A lamp on the circuit board of a toy's battery block has to show in the block's top. The top wall is 1.25 mm thick, with a 2.0 mm hole straight above the lamp, and its inner face lies 10.65 mm above the board. At least 1 mm over the board must stay free for the lamp. The cell's side is 5.3 mm from the hole's axis. Bricks are pressed onto the block, so nothing may stand out of the hole, and a child's finger or pencil must not push the piece in. It is fixed from inside before the board goes in. We need 30,000 a year.

A clear rod brings the light up without a raised lamp or a second board. PC is clear and tough, and injection moulding gives polished ends without further work.

The rod is 9.35 mm long below the wall and ends 1.3 mm above the board, close to the lamp but free of it. Its body is 2.8 mm across at the top and narrows by 1 degree a side toward the lamp, so that it leaves the mould.

A 1.9 mm nose fits the hole with 0.1 mm of play for the bond. It is 1.25 mm long, flush with the top, so a brick can lie over it. The shoulder under the nose sets the height and gives the bond a face to sit on; the bond holds against a push from outside.

The mould parts at this shoulder, and the melt enters there too. Both end faces, where the light goes in and out, stay free of marks.

CAD program (CadQuery, mm):

```python
"""Top light pipe. z = 0 is its shoulder, on the top wall's inner face, and the nose points up.

BLOCK_H, CEILING_Z and TOP_PIPE_Z count from the block's underside, 7.3 below the board's top.
"""

import cadquery as cq

PLATE_H = 3.2
BRICK_H = 3 * PLATE_H
STUD_EDGE = 0.3
FIT = 0.1  # the nose's play in its hole, for the bond
BLOCK_H = 2 * BRICK_H
BLOCK_WALL = 1.25
SHELL_DRAFT = 1
PIPE_D, PIPE_BODY_D = 2.0, 2.8
TOP_PIPE_Z = 8.6
CEILING_Z = BLOCK_H - BLOCK_WALL
length = CEILING_Z - TOP_PIPE_Z

body = (
    cq.Workplane("XY")
    .workplane(invert=True)
    .circle(PIPE_BODY_D / 2)
    .extrude(length, taper=SHELL_DRAFT)
)
nose = (
    cq.Workplane("XY")
    .circle((PIPE_D - FIT) / 2)
    .extrude(BLOCK_WALL)
    .faces(">Z")
    .edges()
    .chamfer(STUD_EDGE)
)

result = body.union(nose)
```
